This piece closes the top of a box column and carries the machine's upper arm. The column below is 180 mm wide and 176 mm deep outside, made of 4 mm steel with 8 mm outer radii at its two front corners. The outside of its flat back wall is 86 mm from the column's centre, and that of the other three walls 90 mm.

From the column's centre, the arm's flange comes down with four M8 screws on a 104 mm square and two 6 mm pins, 69 mm to the left and right. The pins must stay in this piece when the arm comes off. The arm must return to the same place and stand square, so the joint face has to be flat. A bundle of leads up to 60 mm across rises through the middle.

In an emergency stop the joint sees about 180 N m sideways and 230 N m of twist about the column's axis. There is no room for nuts inside the column. Make 40 a year.

The column is steel, so this is an S235 plate, laser cut to 180 mm square with 8 mm corners. It lies flush with the front and side walls it is welded to, and stands 4 mm past the back wall, which leaves a ledge for the weld there.

Welding pulls a plate out of flat, and the arm magnifies any tilt. The top is therefore milled after welding, down to 11 mm, and the pin holes are reamed then too. They are 0.02 mm under size, so that the pins stay pressed in.

The screws thread into the plate, since nuts can't be reached. An M8 x 20 screw through the arm's 11 mm flange engages 9 mm of thread, which is more than one diameter. The stop loads two screws on one side with 180 / (2 × 0.104) = 865 N each, which is light for M8. If the joint slipped, the twist would put 230 / 0.138 = 1.7 kN across each pin, which 6 mm of steel holds easily.

The 80 mm bore lets a 60 mm bundle pass with 10 mm all round, and still leaves solid metal between the bore and the pins.

CAD program (CadQuery, mm):

```python
"""Pedestal top."""

import cadquery as cq

LEAD_IN = 0.5
TIGHT = -0.02
PEDESTAL = 180
PEDESTAL_WALL = 4
COLUMN_PLATE = 11
COLUMN_DOWEL = 6
COLUMN_BORE = 80
NECK_HOLES = 104
NECK_DOWEL_X = 69

dowel = COLUMN_DOWEL + TIGHT

top = (
    cq.Workplane("XY")
    .box(PEDESTAL, PEDESTAL, COLUMN_PLATE, centered=(True, True, False))
    .edges("|Z")
    .fillet(2 * PEDESTAL_WALL)
    .faces(">Z")
    .workplane(origin=(0, 0, COLUMN_PLATE))
    .hole(COLUMN_BORE)
    .rarray(NECK_HOLES, NECK_HOLES, 2, 2)
    .hole(8)
    # A reamed or bored hole with its lead-in.
    .pushPoints([(-NECK_DOWEL_X, 0), (NECK_DOWEL_X, 0)])
    .cskHole(dowel, dowel + 2 * LEAD_IN, 90)
)

result = top
```
